- Lifts one corner of a 640 g racing quadcopter. It turns anticlockwise seen from above.
- Datum: the seat under the hub, z = 0, on the motor's axis.
- Seat: 12 mm across, with a recess 7 mm across and 0.7 deep.
- Stem: 5 mm, threaded, ends at z 13. The nut above has a 12.2 mm flange and needs at least 5 mm of stem.
- Clamping force 450 N.
- A battery's corner stands 79.9 mm from the axis at blade height; neighbouring axes are 176.8 mm away.
- Held to 13,700 rpm, where the motor gives 0.09 N m. Design lift 9 N.
- It hits gates and grass, and is a regular spare.
- 10,000 a year.

The battery's corner limits the radius, so I stop at 76.2 mm and keep 3.7 mm clear. Three blades share the lift at 3 N each.

Crashes decide the material: polycarbonate bends before it breaks. Injection moulding suits the twisted blades and the numbers. Their edges are kept at 0.7 mm so that the melt fills them.

The chord is about 18 mm at a third of the radius. At radius 52 the blade is set at 18 degrees, a pitch of 107 mm a turn. Thickness falls from 2.5 mm inside the hub to 1.3 at the tip. With the lift at about 70% of the radius, the root sees 140 N mm on some 7 mm³, or 20 MPa; the spin's pull, some 120 N on 19 mm², adds 6. A small spur stiffens it.

The hub is 13.4 mm across and 7 high, which leaves 6 mm of stem for the nut. Three arc pockets, 4.5 mm deep from below, split its thick wall into walls of about 1.3 mm, against sink marks. Hub and bore are drafted.

CAD program (CadQuery, mm):

```python
"""Propeller CCW."""

import math
import cadquery as cq

HUB_D, HUB_H, HUB_BORE, HUB_DRAFT, BORE_DRAFT = 13.4, 7, 5.1, 1, 0.6
HUB_POCKET_R, HUB_POCKET_W, HUB_POCKET_ARC, HUB_POCKET_H = 4.6, 1.5, 70, 4.5
BLADES = 3
BLADE_ROWS = [(3.2, 3.2, 5.2, -3.4, 1.6, 2.5), (9, 6.2, 6.4, -4.9, 1.4, 2.3), (16, 8.6, 7.7, -6.2, 1.5, 2),
              (22, 9.6, 8.4, -6.8, 1.8, 1.8), (29, 10, 8.8, -6.9, 2.2, 1.7), (36, 10, 8.8, -6.5, 2.6, 1.6),
              (44, 9.9, 8.4, -5.9, 3, 1.5), (52, 9.5, 7.7, -4.8, 3, 1.4), (60, 8.9, 6.7, -3.3, 2.8, 1.4),
              (66, 8.3, 5.6, -2.1, 2.6, 1.3), (70, 7.8, 4.7, -1.3, 2.3, 1.3), (73, 7.2, 3.9, -0.7, 1.9, 1.3),
              (74.8, 4.8, 2.5, -0.6, 1.2, 1.3), (76.2, 0.9, 0.9, -0.9, 0.6, 1.3)]
CAMBER, EDGE_LAND = 0.04, 0.7  # edges no thinner than the melt fills
AEROFOIL = [(0, 0), (0.04, 0.6), (0.15, 0.9), (0.35, 1), (0.6, 0.92), (0.82, 0.7), (0.95, 0.42), (1, 0)]  # share of the chord, share of the thickness
SPUR_FROM, SPUR_TO, SPUR_R = (4, 1, 5.1), (15, 1.6, 6.1), (1.7, 0.6)  # stiffening spur on each blade's root
SPUR_TIP_R = 0.55


def polar(radius, degrees):
    return cq.Vector(radius * math.cos(math.radians(degrees)), radius * math.sin(math.radians(degrees)))


def blade_line(row, side):
    """Points from leading to trailing edge on a blade's upper face (side 1), lower face (-1) or camber line (0)."""
    radius, y0, z0, y1, z1, thick = row
    return [cq.Vector(radius, y0 + (y1 - y0) * s,
                      z0 + (z1 - z0) * s + CAMBER * (y0 - y1) * 4 * s * (1 - s) + side * (EDGE_LAND + (thick - EDGE_LAND) * full) / 2)
            for s, full in AEROFOIL]


def blade_curve(points):
    return cq.Edge.makeSpline(points, parameters=[0, 0.09, 0.21, 0.39, 0.59, 0.79, 0.92, 1])


def blade_section(row):
    upper, lower = blade_line(row, 1), blade_line(row, -1)
    return cq.Wire.assembleEdges([blade_curve(upper), cq.Edge.makeLine(upper[-1], lower[-1]),
                                  blade_curve(lower), cq.Edge.makeLine(lower[0], upper[0])])


def make_blade():
    blade = cq.Workplane(obj=cq.Solid.makeLoft([blade_section(row) for row in BLADE_ROWS]))
    spur = cq.Vector(SPUR_TO) - cq.Vector(SPUR_FROM)
    spike = (
        cq.Workplane(obj=cq.Solid.makeCone(*SPUR_R, spur.Length, cq.Vector(SPUR_FROM), spur))
        .edges(cq.selectors.NearestToPointSelector(SPUR_TO))
        .fillet(SPUR_TIP_R)
    )
    return blade.union(spike)


def make_pocket():
    middle = 180 / BLADES
    start, end = middle - HUB_POCKET_ARC / 2, middle + HUB_POCKET_ARC / 2
    inner, outer = HUB_POCKET_R - HUB_POCKET_W / 2, HUB_POCKET_R + HUB_POCKET_W / 2
    start_cap = polar(HUB_POCKET_R, start) + polar(HUB_POCKET_W / 2, start - 90)
    end_cap = polar(HUB_POCKET_R, end) + polar(HUB_POCKET_W / 2, end + 90)
    return (
        cq.Workplane("XY")
        .moveTo(*polar(outer, start).toTuple()[:2])
        .threePointArc(polar(outer, middle).toTuple()[:2], polar(outer, end).toTuple()[:2])
        .threePointArc(end_cap.toTuple()[:2], polar(inner, end).toTuple()[:2])
        .threePointArc(polar(inner, middle).toTuple()[:2], polar(inner, start).toTuple()[:2])
        .threePointArc(start_cap.toTuple()[:2], polar(outer, start).toTuple()[:2])
        .close()
        .extrude(HUB_POCKET_H, taper=HUB_DRAFT)
    )


def make_ccw_propeller():
    around = cq.Workplane("XY").polarArray(0, 0, 360, BLADES)
    hub = cq.Workplane("XY").circle(HUB_D / 2).extrude(HUB_H, taper=HUB_DRAFT)
    bore = cq.Workplane("XY").circle(HUB_BORE / 2).extrude(HUB_H, taper=-BORE_DRAFT)  # for an M5 stem
    return (
        hub.union(around.eachpoint(make_blade().val()))
        .cut(bore)
        .cut(around.eachpoint(make_pocket().val()))
    )


result = make_ccw_propeller()
```
